Cheek of the sliding yoke that carries a crawler's idler wheel. Two cheeks hold the wheel's axle between them.

- Datum: the axle's centre, on the wheel's mid-plane.
- Axle: 60.07 mm diameter, to be held fast.
- Bush flanges on the wheel's hub end 103.6 mm from the mid-plane.
- The inner wall of the track beam is 145 mm from the mid-plane.
- Guide bars above and below leave a slot 101 mm high, centred on the axle. The cheek slides 30 mm in it.
- Behind the wheel a cross plate, 260 wide and 90 high, has its front face 245 mm from the axle. The cheek is joined to it for good.
- Load: 58.5 kN a cheek, pushing from the cross plate to the axle.
- Mud, grit and shocks.
- 96 pieces a year.

Between hub and beam wall there are 41.4 mm. A 40 mm thick bar, from 104 to 144 mm, leaves 0.4 mm at the hub and 1 mm at the wall. Its 100 mm height runs in the 101 mm slot, so the bar's own edges are the sliding faces. Bright-drawn flat bar of 100 x 40 is never over size, can be sawn to 305 mm and needs only one bored hole. Hot-rolled bar won't do: it may be 1.5 mm too high and 1 mm too thick, where the slot leaves 1 mm and the hub 0.4 mm.

S355 welds well to the cross plate and is lightly loaded: 58.5 kN / (100 x 40) = 15 MPa along the bar, and 58.5 kN / (60 x 40) = 24 MPa in the bore. The 60 mm bore grips the axle by 0.07 mm.

The bar runs 60 mm past the axle's centre, which leaves 30 mm of steel in front of the bore. Its rear end butts against the cross plate. It stands 14 mm beyond the plate's side and 5 mm above and below it, and those steps take the weld.

The part in FreeCAD (millimetres):

```python
"""Yoke fork."""

import FreeCAD as App
import Part
from FreeCAD import Vector

WHEEL_X = 1015
FORK_Y = (104, 144)
FORK_H = 100
YOKE_X = (-770, -710)
IDLER_AXLE_D = 60


def make_yoke_fork():
    z0, z1 = FORK_Y
    length = YOKE_X[0] + WHEEL_X + 60
    fork = Part.makeBox(length, FORK_H, z1 - z0, Vector(-60, -FORK_H / 2, z0))
    axle_hole = Part.makeCylinder(IDLER_AXLE_D / 2, z1 - z0 + 2, Vector(0, 0, z0 - 1))
    return fork.cut(axle_hole)


result = make_yoke_fork()
Part.show(result)
```
